- Function: passes the push of a packing nut on to the soft packing around a valve stem.
- Datum: the floor of the packing box, up positive.
- Box: 34.9 mm bore, mouth at 27 mm; the bonnet around it is 47.6 mm outside.
- Packing: four graphite rings, top at 20 mm when new and squeezed.
- Stem: 22.2 mm, turning and sliding 42.7 mm.
- Packing nut: inside ceiling at 38 mm when new, with a 23 mm hole for the stem and a 44.2 mm threaded bore.
- Wear: the nut must be able to drive this part at least 6 mm further down, and the part must not vanish into the box.
- Load: at least 2.3 kN along the stem; steam heat to 208 °C.
- Yearly need: 3,000.

This is a flanged sleeve, turned from brass C360 bar and tumbled to take off burrs. This brass machines quickly and doesn't rust. Bore and outside are cut in one chucking, so the push stays even around the packing.

Its length is 38 − 20 = 18 mm. The sleeve is 34.7 mm outside, 0.1 mm clear of the box all round, and the bore is 22.5 mm, 0.15 mm clear of the stem. These small gaps keep the graphite from squeezing out.

The rim is 41 mm across and 3 mm thick. It passes inside the nut's thread but can't enter the box. Its underside starts at 35 mm, 8 mm above the box's mouth, and that is the travel for taking up wear. The sleeve already reaches 7 mm into the box when new, so it starts guided.

CAD program (FreeCAD, mm):

```python
"""Gland. Height 0 is the sleeve's foot, 20 mm above the floor of the packing box when new.

BOX_Z (the box's floor) and CAP_Z (the packing nut's lower end) are heights up the stem from the pipe's axis.
"""

import FreeCAD as App
import Part
from FreeCAD import Vector

EDGE = 0.5
GUIDE_D = 22.5
BOX_Z = 206
CAP_Z = 215
CAP_DEPTH = 29
RINGS = 4
RING_HIGH = 5
GLAND_D, GLAND_RIM_D, GLAND_RIM = 34.7, 41, 3
GLAND_Z = BOX_Z + RINGS * RING_HIGH
GLAND_HIGH = CAP_Z + CAP_DEPTH - GLAND_Z

sleeve = Part.makeCylinder(GLAND_D / 2, GLAND_HIGH)
foot = [e for e in sleeve.Edges if e.BoundBox.ZMax < 0.01]
sleeve = sleeve.makeChamfer(EDGE, foot)
rim = Part.makeCylinder(GLAND_RIM_D / 2, GLAND_RIM, Vector(0, 0, GLAND_HIGH - GLAND_RIM))
guide = Part.makeCylinder(GUIDE_D / 2, GLAND_HIGH + 2, Vector(0, 0, -1))
gland = sleeve.fuse(rim).cut(guide).removeSplitter()

result = gland
Part.show(result)
```
